A motor drawer for microplates hangs from a carriage that runs on two 8 mm rails, 128 mm apart, in a dark chamber at 37 °C. The carriage moves 265 mm between end walls 334 mm apart, which are its hard stops, and steps from column to column. From the drawer's mounting face (x, inward) and the point midway between the rail axes (y to the rear, z up), in mm, the drawer is held by M3 screws at y -20.4 and +19.6, z 2.5; a belt arm lies against the plane y 79, with M3 screws at x 27.5 and 51, z 0; each rail takes two plain bushes, 10 in outside diameter and 10 long. The rear rail guides; the front one finds its own place in y, in slots in the end walls that give it 0.4 either way. The loaded plate counts as 3 N, centred 89 beyond the mounting face, and the belt can pull 41 N. There is room from y -76 and from z -11 to +22; build 1,200 a year.

The travel between the stops fixes the length at 334 - 265 = 69 mm, and the bushes use all of it. They sit at the two ends with their centres 59 mm apart. The plate hangs 94 mm beyond the near pair, so it lifts the far pair with 3 x 94 / 59 = 4.8 N and puts 7.8 N on the near pair, about 4 N a bush.

Two bushes on one rail must be in line, so each 10 mm bore is reamed right through in one set-up. The body is milled from 6061-T6 plate and anodised black for the dark chamber. At 16 mm high it leaves 3 mm above and below each bore.

A window of 47 x 104 mm takes out about 0.2 kg, which the motor would otherwise start and stop at every column. The bar left at the mounting face is 12 mm thick and takes the drawer's screws. The belt arm is screwed to the rear face, 15 mm from the rear rail.

The model, in CadQuery:

```python
"""Carriage. The drawer's mounting face is at x = 421, with inward toward -x; midway between the rails is y = 102, and their axes are at z = 0. The window saves mass."""

import cadquery as cq

AXIS_Y = 102
DRAWER_Z = 88
PLATE = (127.76, 85.48, 14.35)
NEST = (128.4, 86.2)
DRAWER_SCREWS, DRAWER_SCREW_Z = (-20, 20), 11.5
CHAMBER_X = (79, 429)
END_T = 8
RAILS_Y = (38, 166)
RAIL_Z = 97
BUSH_D = 10
CARRIAGE_L, CARRIAGE_Y, CARRIAGE_H = 69, (29, 181), 16
ARM_SCREWS_X = (370, 393.5)
PITCH = {2.5: 0.45, 3: 0.5, 4: 0.7, 5: 0.8, 6: 1}


def mid(span):
    return (span[0] + span[1]) / 2


def length(span):
    return span[1] - span[0]


INNER_X = (CHAMBER_X[0] + END_T, CHAMBER_X[1] - END_T)
PLATE_AT = ((NEST[0] - PLATE[0]) / 2, (NEST[1] - PLATE[1]) / 2)
DRAWER_Y = AXIS_Y - PLATE_AT[1]  # the plate is pushed to the rear of its nest, which puts it midway between the rails


def tap(part, places, d, depth):
    """Blind threads, drilled four pitches deeper."""
    return (
        part.pushPoints(places)
        .hole(d, depth)
        .pushPoints(places)
        .hole(d - PITCH[d], depth + 4 * PITCH[d])
    )


def prism(xs, ys, height, r):
    """A rounded rectangle, extruded to both sides of z = 0."""
    return (
        cq.Workplane("XY")
        .box(length(xs), length(ys), height)
        .edges("|Z")
        .fillet(r)
        .translate((mid(xs), mid(ys), 0))
    )


xs = (INNER_X[1] - CARRIAGE_L, INNER_X[1])
window = prism((xs[0] + 10, xs[1] - 12), (RAILS_Y[0] + 12, RAILS_Y[1] - 12), 2 * CARRIAGE_H, 8)
part = prism(xs, CARRIAGE_Y, CARRIAGE_H, 1).cut(window)

part = (
    part.copyWorkplane(cq.Workplane("YZ", origin=(xs[1], 0, 0)))
    .pushPoints([(y, 0) for y in RAILS_Y])
    .hole(BUSH_D, CARRIAGE_L)
    .pushPoints([(DRAWER_Y + y, DRAWER_Z + DRAWER_SCREW_Z - RAIL_Z) for y in DRAWER_SCREWS])
    .hole(3, 12)
)

side = part.copyWorkplane(cq.Workplane("ZX", origin=(0, CARRIAGE_Y[1], 0)))
result = tap(side, [(0, x) for x in ARM_SCREWS_X], 3, 5.5)
```
